Torch cables up to 45 mm thick pass through a robot's forearm and must not touch its gears, wires or motors. Design the lining of that passage, which turns with the forearm, 150 degrees each way at up to 435 deg/s. Distances are along the roll axis from the rear face of the hollow roll shaft. The shaft's bore is 54.2 mm and runs 63 mm forward; the lining is bonded there. A 54 mm lip seal in the fixed rear cover rubs on it from 129 to 135 mm behind. A rubber bush grips it from 628 to 642 mm ahead. Push-on rubber ends need 7 mm beyond the seal and beyond the bush. The nearest motor stands 29 mm from the axis. 3,000 a year.

Every neighbour asks for a plain round outside of 54 mm, so this is a length of drawn tube, sawn and deburred, with no other machining. The nearest motor is then 2 mm away.

A 2 mm wall leaves a 50 mm bore, 5 mm more than the thickest cable package, so the cables can shift as the wrist bends. Aluminium 6061-T6 keeps it light on the moving forearm.

At 793 mm long, it runs from 143 mm behind the shaft's face to 650 mm ahead. That leaves 8 mm beyond both the seal and the bush for the rubber ends, which need 7.

The seal rubs on the tube at about 0.2 m/s, in a dusty shop, and bare aluminium would soon wear a groove. So the tube is hard anodised all over, 0.04 mm thick, before it is fitted. That adds about 0.04 mm to the diameter, which still enters the shaft's 54.2 mm bore. Its wear is still to be tested.

The part in CadQuery (millimetres):

```python
"""Guide tube, along Z. The roll shaft's rear face is at z = -230, and forward is -Z. Sizes are before hard anodising."""

import cadquery as cq

BARREL_REAR = -125
TUBE_D, TUBE_BORE = 54, 50  # the clear passage for torch cable or hoses
TUBE_BOSS_END = BARREL_REAR + 30
TUBE_ENDS = (-880, TUBE_BOSS_END + 8)

result = (
    cq.Workplane("XY", origin=(0, 0, TUBE_ENDS[0]))
    .circle(TUBE_D / 2)
    .circle(TUBE_BORE / 2)
    .extrude(TUBE_ENDS[1] - TUBE_ENDS[0])
    .faces("<Z or >Z")
    .edges()
    .chamfer(0.2)
)
```
